A robotic mower's loose cover has a hand opening in its tail. When a hand lifts the cover, this piece must pass the chassis's weight to the opening's sill. It also ends the cover's fore-and-aft play.

- Datum: the chassis lid's top face, and the line through two 3.9 mm thread-forming screws. They come from below at 54 mm either side of the middle, through 6.6 mm holes in the 2.6 mm lid, and reach 11.4 mm above it.
- Under the lid: 8.6 mm bosses round these screws bear it. Ahead of them it has only a soft gasket, then nothing, beneath it.
- On the lid: two more screw heads, 7.4 mm across and 3.2 mm high, on the same line at 36 mm either side of the middle.
- Sill at rest: top 13.8 mm above the lid, faces 16.7 and 19.9 mm behind the screw line.
- Free play of the sill: 6 mm up, about 5.5 mm forward, backward and sideways.
- Opening: 129 mm wide at the sill, top edge 56 mm above the lid. Leave 30 mm of height for fingers.
- Load: 235 N upward from the sill, and knocks at 0.5 m/s.
- Outdoors; 30,000 a year.

The sill pulls up behind the screws, so the hook tips about its front edge. With that edge 33.5 mm ahead of the screws, each screw would hold about 200 N on a stiff lid. But nothing bears the lid there. If it gives, the hook tips about the edge of the bosses below, 4 mm ahead of the screws, and each screw holds up to 235 × (24 + 4) / 4 / 2 = 820 N. Some 8 mm of full thread in glass-filled nylon, at 30 MPa in shear, bears π × 3.9 × 8 × 30 = 2900 N.

Glass-filled nylon, injection moulded, takes this in a 3 mm plate 118 mm wide, which leaves the sideways play. Its underside is 19.8 mm above the lid, 6 mm over the sill. With the sill at the far end of its play the plate bends over about 12 mm: 235 × 12 / 168 = 17 MPa.

A box under the plate stands on the lid and is the front buffer. A lip 10 mm deep is the rear one. Both have 1.5 mm fillets at the roots that the sill strikes. Three pockets between 2.6 mm walls and two thin ribs keep the box from becoming a thick block. The outer two also clear the lid's screw heads.

Short spigots, 6.3 mm across, locate the hook in the lid's holes. About 33 mm remain for fingers.

The model, in CadQuery:

```python
"""Carry hook. Screwed to the chassis, it reaches over the grip's sill. The sill carries the mower by it, and ends a bump against its buffer or its lip.

The origin is on the ground under the rear axle; z points up and y to the tail. The lid's top face is at z = 162.6, the screw line at y = 93.5.
"""

import math
import cadquery as cq

WALL = 2.6
LARGE_PILOT = 3.1
LARGE_BOSS = 8
COVE = WALL / 2
TUB_REAR = 86
LID_Z = 160
CARRY_SCREW, CARRY_PILOT, CARRY_W, CARRY_T, CARRY_Z, CARRY_Y = (54, TUB_REAR + 7.5), 6.6, 118, 3, 182.4, (60, 104.4, 118.2)  # the hook's underside; its heel, its buffer and its lip
DRAFT = 1
SIDES = (1, -1)


def both(*places):
    """Each place on the left, and its twin on the right."""
    return [(side * p[0], *p[1:]) for p in places for side in SIDES]


def lean(height, draft=DRAFT):
    return abs(height) * math.tan(math.radians(draft))


def boss(d, z0, z1, draft=DRAFT):
    """A round boss or hole at each screw that is d across at z0 and narrows toward z1."""
    return (
        cq.Workplane("XY", origin=(0, 0, z0))
        .pushPoints(both(CARRY_SCREW))
        .circle(d / 2)
        .extrude(z1 - z0, taper=draft)
    )


def pad(x0, x1, y0, y1, r, z0, z1, draft=DRAFT):
    """An oblong pad or pocket with corners of radius r that has its full outline at z0 and narrows toward z1."""
    outline = cq.Sketch().rect(x1 - x0, y1 - y0).vertices().fillet(r)
    return (
        cq.Workplane("XY", origin=((x0 + x1) / 2, (y0 + y1) / 2, z0))
        .placeSketch(outline)
        .extrude(z1 - z0, taper=draft)
    )


CAP_Z = LID_Z + WALL

(heel, buffer, lip), side, rib = CARRY_Y, CARRY_W / 2, CARRY_W / 6

hook = pad(-side, side, heel, lip + 3.4, 3, CARRY_Z, CARRY_Z + CARRY_T, 2).faces(">Z").edges().fillet(1.5)
hook = hook.union(pad(-side, side, heel, buffer, 3, CARRY_Z, CAP_Z))
for x0, x1 in ((2.6 - side, -rib - 0.65), (0.65 - rib, rib - 0.65), (rib + 0.65, side - 2.6)):  # three pockets between two ribs
    hook = hook.cut(pad(x0, x1, heel + 2.6, buffer - 2.6, 2, CAP_Z, CARRY_Z).faces(">Z").edges().fillet(COVE))

hook = hook.union(
    cq.Workplane("XY", origin=(0, lip + 1.7, CARRY_Z))
    .rect(2 * (side - 3), 3.4)
    .workplane(offset=-10)
    .center(0, 0.5)
    .rect(2 * (side - 3.2), 2)
    .loft(ruled=True)
)

for y, way, tip in ((buffer, 1, -lean(3)), (lip, -1, 0.36)):  # the roots that the sill strikes
    hook = hook.union(
        cq.Workplane("YZ", origin=(3.1 - side, 0, 0))
        .polyline([
            (y - way, CARRY_Z + 1),
            (y + 2 * way, CARRY_Z + 1),
            (y + 2 * way, CARRY_Z),
            (y, CARRY_Z),
            (y + tip, CARRY_Z - 3),
            (y - way, CARRY_Z - 3),
        ])
        .close()
        .extrude(2 * (side - 3.1))
        .edges(cq.selectors.NearestToPointSelector((0, y, CARRY_Z)))
        .fillet(CARRY_T / 2)
    )

hook = (
    hook.union(boss(LARGE_BOSS + 0.8, CARRY_Z, CAP_Z, 0.5))
    .union(boss(CARRY_PILOT - 0.3, CAP_Z, LID_Z + 0.6, 4))
    .cut(boss(LARGE_PILOT + 0.1, LID_Z, CARRY_Z - 2, 0.5))
)

result = hook
```
